One end of a conveyor drum turns on this fixed shaft, through which six motor leads, 4.7 mm across as a bundle, leave the oil-filled drum. From its inner end, a flange with a 25 mm bore grips the first 27 mm. A 6205 bearing sits at 31 to 46 mm and may float 1 mm inward to a circlip, and a pressed seal race follows to 61 mm. A bracket with a slot 20 mm wide clamps it from 61.5 to 86.5 mm and must stop it turning. A junction box with a 25 mm bore slides on from 87.5 mm and seals against the end face; an M6 cone-point screw at 99 mm fixes the box in any of three positions 90° apart. Resin fills the bore from 26 to 96 mm, poured onto a rubber bung 14.4 mm across and 4 mm thick. The bearing brings 500 N. Yearly need: 600.

The shaft is a stepped bar with a hole, so it is turned from S235, milled square and ground on its seats.

It is 25.04 mm across in the flange and 25 mm under bearing and race. A square of 19.9 mm, 26 mm long, drops into the bracket's slot. From there to the end at 108 mm it is 24.9 mm, so race, bearing and box slide over.

The bore is 14 mm from the outer end and narrows to 11 mm at 22 mm. The bung stops on that step and dams the resin.

Bending is 500 N × 35.5 mm = 17.8 N m. The weakest round section is the 23.9 mm circlip groove over the 14 mm bore, where stress is 15 MPa.

Three conical dimples, 5 mm across, take the box's screw. Its cone draws the box onto the end seal and keeps it from turning.

CAD program (CadQuery, mm):

```python
"""Hollow shaft."""

import math

import cadquery as cq

FACE_WIDTH = 292
MAIN_BORE = 25
MAIN_W = 15
RACE_D = 30
RACE_L = 15
SHAFT_CLIP = (23.9, 1.2)
CLIP_PLAY = 0.1
END_FLOAT = 1  # between the hollow shaft's circlip and its main bearing
SLIDING = 0.1
HUB_FIT = 0.04
CASING_L = 157
MOTOR_HUB_H = 22
SHAFT_SEAT_Z = -5
SQUARE, SQUARE_L, BOX_SEAT_L, SHAFT_BORE, SHAFT_THROAT = 20, 26, 21, 14, 11
POTTING_L = 70
BUNG_T = 4
LOCK_Z = -31
DIMPLE_D, DIMPLE_PILOT, DIMPLE_ANGLES = 5, 2, (180, 270, 360)  # in a dimple, the cone point draws the box onto its gasket
X_FLANGE = FACE_WIDTH / 2
X_SQUARE = X_FLANGE + RACE_L
X_CASING = -52
X_MOTOR = X_CASING + CASING_L
X_SHAFT = X_MOTOR + SHAFT_SEAT_Z
X_SHAFT_END = X_SQUARE + SQUARE_L + BOX_SEAT_L
X_POTTING = X_SQUARE - POTTING_L / 2
X_BOX = 230
BUNG_SEAT = X_POTTING - BUNG_T - X_SHAFT
DIMPLE_Z = X_BOX + LOCK_Z - X_SHAFT
FLATS = SQUARE - SLIDING


def make_ring(bore, outside, width):
    return cq.Workplane("XY").circle(outside / 2).circle(bore / 2).extrude(width)


def square_waste():
    """What is milled off a shaft to leave its square."""
    return cq.Workplane("XY").circle(MAIN_BORE).rect(FLATS, FLATS).extrude(SQUARE_L)


pressed, square, end = MOTOR_HUB_H - SHAFT_SEAT_Z, X_SQUARE - X_SHAFT, X_SHAFT_END - X_SHAFT
groove = SHAFT_CLIP[1] + CLIP_PLAY
throat_r, bore_r = SHAFT_THROAT / 2, SHAFT_BORE / 2
hub_r, main_r, sliding_r = (MAIN_BORE + HUB_FIT) / 2, MAIN_BORE / 2, (MAIN_BORE - SLIDING) / 2

shaft = (
    cq.Workplane("XZ")
    .polyline([
        (throat_r, 2), (throat_r + 2, 0),
        (hub_r - 0.8, 0), (hub_r, 0.8), (hub_r, pressed),
        (main_r, pressed + 1), (main_r, square), (sliding_r, square + 1),
        (sliding_r, end - 0.8), (sliding_r - 0.8, end),
        (bore_r + 1, end), (bore_r, end - 1),
        (bore_r, BUNG_SEAT), (throat_r, BUNG_SEAT),
    ])
    .close()
    .revolve(360, (0, 0, 0), (0, 1, 0))
    .cut(make_ring(SHAFT_CLIP[0], RACE_D, groove)
         .translate((0, 0, square - RACE_L - MAIN_W - END_FLOAT - groove)))
    .cut(square_waste().translate((0, 0, square)))
)

for angle in DIMPLE_ANGLES:
    x, y = math.cos(math.radians(angle)), math.sin(math.radians(angle))
    spot = cq.Plane(origin=(sliding_r * x, sliding_r * y, DIMPLE_Z), xDir=(0, 0, 1), normal=(x, y, 0))
    shaft = (
        shaft.copyWorkplane(cq.Workplane(spot))
        .pushPoints([(0, 0)])
        .cskHole(DIMPLE_PILOT, DIMPLE_D, 90, depth=DIMPLE_D / 2)
    )

result = shaft
```
